A free piston separates oil from open air in a prosthetic ankle's damper, and takes up the 4.0 mL that the damper's rod displaces over its full stroke. It slides in an aluminium bore 12 mm in diameter and 68 mm long, with a flat stop at each end. A bought seal sits on it, a slide ring over an O-ring, which needs a groove 7.1 mm in diameter and 2.2 mm wide. The piston must follow the oil at up to 185 mm/s with very little drag, since only air pressure pushes it back. Pressure is normally below 1 bar, and about 10 bar in a rare overload. Twenty a year are required.

Travel comes first: 4.0 mL in a 12 mm bore is 35 mm, so the piston could be up to 32 mm long. At 9 mm it leaves 59 mm of travel, which gives room for oil that expands or is overfilled.

Acetal slides on aluminium without scoring it, stands oil, and weighs little, so the piston follows quickly. It is turned from bar in one clamping.

The diameter is 11.88 mm. With 0.12 mm of play the seal does the sealing and the body only guides. The groove lies in the middle, so 2.9 mm of land at full diameter on each side keeps the piston straight in the bore. The ends taper to 11.2 mm, which leads the piston in and keeps its edges off the bore. It is solid apart from the groove, so 10 bar does not trouble it.

The part in OpenSCAD (millimetres):

```openscad
// Accumulator piston.

$fn = 96;

MOTOR_BORE = 12;
GLIDE_GROOVE = 4.9;
GLIDE_W = 2.2;
FLOAT_L = 9;
PISTON_D = 11.88;
END_D = 11.2;
CHAMFER_L = 0.5;

eps = 0.01;

// What a turned shape is revolved from.
module half_section() {
    groove_r = (MOTOR_BORE - GLIDE_GROOVE) / 2;

    difference() {
        polygon([
            [0, -FLOAT_L],
            [END_D / 2, -FLOAT_L],
            [PISTON_D / 2, CHAMFER_L - FLOAT_L],
            [PISTON_D / 2, -CHAMFER_L],
            [END_D / 2, 0],
            [0, 0]
        ]);
        translate([groove_r, -FLOAT_L / 2 - GLIDE_W / 2])
            square([PISTON_D / 2 - groove_r + eps, GLIDE_W]);
    }
}

rotate_extrude()
    half_section();
```
